Three hollow plastic lampshade formers, about 1 kg together, are threaded on a robot's 12 mm hexagon bar, and something must keep them from sliding off its free end. The last former ends in a flat face, 45 mm across, with a 12.2 mm hexagon hole in a 3 mm wall; beyond it 144 mm of bar stand free. When the arm swings, allow 100 N of push along the bar. The formers are changed by hand with a simple tool, so the part must come off and go back anywhere along the bar. One goes on each of 600 robots a year.

This is a movable stop, so a plain sleeve with one set screw does the job. I saw it from drawn 6061-T6 bar, 28 across, which is light at the end of a long rod.

The bar measures 13.9 over its corners, so a round 14 mm bore slides over it and needs no broaching. The end face bears on the flat round the former's hexagon hole.

An M6 screw sits 7 mm from one end and presses on a flat of the bar, which easily holds 100 N. The 7 mm wall gives it enough thread, and an 8 mm screw ends flush with the outside, where fibre can't catch on it.

The sleeve is 100 long. Its outer edges have 1 mm chamfers, since it is handled at each change. The bore is drilled from both ends.

CAD program (build123d, mm):

```python
"""Rod sleeve."""

import math
from collections import namedtuple
from build123d import *

LEAD = 0.5
SEAL_LEAD = 1.5
Thread = namedtuple("Thread", "pitch clear head cbore key")
M = {3: Thread(0.5, 3.4, 5.5, 6.5, 2.5), 4: Thread(0.7, 4.5, 7, 8, 3), 5: Thread(0.8, 5.5, 8.5, 10, 4), 6: Thread(1, 6.6, 10, 11, 5),
     8: Thread(1.25, 9, 13, 15, 6), 10: Thread(1.5, 11, 16, 18, 8), 12: Thread(1.75, 13.5, 18, 20, 10), 16: Thread(2, 18, 24, 36, 14)}
WRIST_SQUEEZED = 1.6
CORD_GROOVE = 2.5
SLEEVE_D = 28
SLEEVE_L = 100
COLLAR_L = 14
ROD_BORE = 14


def corners(points):
    """Each corner (x, y) or (x, y, radius) of an outline as its arc's start, middle and end."""
    out = []
    for k, p in enumerate(points):
        here, back, ahead = (Vector(*q[:2]) for q in (p, points[k - 1], points[(k + 1) % len(points)]))
        if len(p) < 3 or not p[2]:
            out.append((here, None, here))
            continue
        u, v = (back - here).normalized(), (ahead - here).normalized()
        half = math.acos(u.dot(v)) / 2
        leg = p[2] / math.tan(half)
        out.append((here + u * leg, here + (u + v).normalized() * (p[2] / math.sin(half) - p[2]), here + v * leg))
    return out


def outline(points):
    """A sketch of lines with rounded corners."""
    arcs = corners(points)
    with BuildSketch() as sketch:
        with BuildLine():
            for (a, mid, b), (c, _, _) in zip(arcs, arcs[1:] + arcs[:1]):
                if mid is not None:
                    ThreePointArc(a, mid, b)
                if (c - b).length > 1e-6:
                    Line(b, c)
        make_face()
    return sketch.face()


def oblong(x0, x1, y0, y1, r=0):
    return [(x0, y0, r), (x1, y0, r), (x1, y1, r), (x0, y1, r)]


def turned(profile, plane=Plane.XY, arc=360):
    """A profile (radius, height) revolved about a plane's normal."""
    with BuildPart() as body:
        revolve(Plane(plane.origin, x_dir=plane.x_dir, z_dir=-plane.y_dir) * outline(profile), Axis(plane.origin, plane.z_dir), arc)
    return body.part


def drawn(points, plane, height, taper=0):
    """An outline extruded from a plane; a negative height goes under it."""
    with BuildPart() as body:
        face = plane * outline(points)
        extrude(face if face.normal_at().dot(plane.z_dir) * height > 0 else -face, abs(height), taper=taper)
    return body.part


def radial(plane, r, angle, along):
    """A plane that looks outward from the axis of another."""
    way = plane.x_dir * math.cos(math.radians(angle)) + plane.y_dir * math.sin(math.radians(angle))
    return Plane(plane.origin + way * r + plane.z_dir * along, x_dir=plane.z_dir, z_dir=way)


Flat = namedtuple("Flat", "name plane shape above", defaults=[3])  # shape: a diameter or an outline
Seat = namedtuple("Seat", "name plane steps fits", defaults=[()])  # steps: diameter and depth; fits: the H7 diameters
Sunk = namedtuple("Sunk", "name plane points d above")  # a counterbore or spot face, whose floor is the plane
Reamed = namedtuple("Reamed", "name plane points d depth chips", defaults=[0.8])  # chips: how much deeper the drill goes
Tapped = namedtuple("Tapped", "name plane points m depth drill pitch", defaults=[0, 0])
Notch = namedtuple("Notch", "name plane length depth")  # a vee of 90 degrees along the plane's x
Mouth = namedtuple("Mouth", "name plane d")  # the lead-in of 30 degrees to a bore that an O-ring enters
Gland = namedtuple("Gland", "name plane d")  # an O-ring's groove in a face; d is its middle
MOUTH_W = SEAL_LEAD * math.tan(math.radians(30))


def pitch_of(hole):
    return hole.pitch or M[hole.m].pitch


def tap_drill(hole):
    """Diameter and depth of a thread's core hole."""
    return round(hole.m - pitch_of(hole) + 1e-6, 1), hole.drill or hole.depth + 3 * pitch_of(hole)


def ream_drill(hole):
    return round(hole.d - 0.2, 1), hole.depth + hole.chips


def drill_point(d):
    return d / 2 / math.tan(math.radians(59))


def cutters(features):
    out = []
    for f in features:
        if isinstance(f, Flat):
            out.append(drawn(f.shape, f.plane, f.above) if isinstance(f.shape, list) else turned(oblong(0, f.shape / 2, 0, f.above), f.plane))
            continue
        if isinstance(f, Notch):
            out.append(f.plane.location * drawn([(0, -f.depth), (f.depth + 1, 1), (-f.depth - 1, 1)], Plane.YZ.offset(-f.length / 2), f.length))
            continue
        if isinstance(f, Mouth):
            out.append(turned([(0, 0), (f.d / 2 + MOUTH_W, 0), (f.d / 2 - MOUTH_W, -2 * SEAL_LEAD), (0, -2 * SEAL_LEAD)], f.plane))
            continue
        if isinstance(f, Gland):
            out.append(turned(oblong((f.d - CORD_GROOVE) / 2, (f.d + CORD_GROOVE) / 2, -WRIST_SQUEEZED, 0), f.plane))
            continue
        if isinstance(f, Seat):
            profile, top = [(0, 0)], 0
            for d, depth in f.steps:
                profile += ([(d / 2 + LEAD, -top), (d / 2, -top - LEAD)] if d in f.fits else [(d / 2, -top)]) + [(d / 2, -depth)]
                top = depth
            out.append(turned(profile + [(0, -top)], f.plane))
            continue
        if isinstance(f, (Tapped, Reamed)):
            size, (d, depth) = (f.m, tap_drill(f)) if isinstance(f, Tapped) else (f.d, ream_drill(f))
            profile = [(0, 0), (size / 2, 0), (size / 2, -f.depth), (d / 2, -f.depth), (d / 2, -depth), (0, -depth - drill_point(d))]
        else:
            profile = oblong(0, f.d / 2, 0, f.above) if isinstance(f, Sunk) else oblong(0, f.d / 2, -f.depth, 0)
        hole = turned(profile).solid()
        out += [f.plane.location * Pos(*point) * hole for point in f.points]
    return out


CENTRE = [(0, 0)]
Round = namedtuple("Round", "outside bore holes", defaults=[(), ()])


def stepped(start, *steps, way=-1, lead=LEAD):
    """A contour of (diameter, up to) steps with a chamfer on each exposed corner; way 1 for a bore."""
    points, z = [], start
    for k, (d, end) in enumerate(steps):
        before, after = (steps[i][0] if 0 <= i < len(steps) else d + way * 10 for i in (k - 1, k + 1))
        points += [(d + 2 * way * lead, z), (d, z + lead)] if d and (before - d) * way > 3 * lead else [(d, z)]
        points += [(d, end - lead), (d + 2 * way * lead, end)] if d and (after - d) * way > 3 * lead else [(d, end)]
        z = end
    return points


def bored(start, *steps, lead=LEAD):
    return stepped(start, *steps, way=1, lead=lead)


ROD_SLEEVE, ROD_COLLAR = (Round(stepped(0, (SLEEVE_D, length), lead=1), bored(0, (ROD_BORE, length)), [Tapped("Set screw", radial(Plane.XY, SLEEVE_D / 2, 90, 7), CENTRE, 6, 10.5, 13)]) for length in (SLEEVE_L, COLLAR_L))
shape = ROD_SLEEVE

bore = shape.bore or [(0, shape.outside[0][1]), (0, shape.outside[-1][1])]
with BuildPart() as piece:
    with BuildSketch(Plane.XZ):
        add(outline([(d / 2, z) for d, z in [*shape.outside, *reversed(bore)]]))
    revolve(axis=Axis.Z)
    if shape.holes:
        add(cutters(shape.holes), mode=Mode.SUBTRACT)

result = piece.part
```
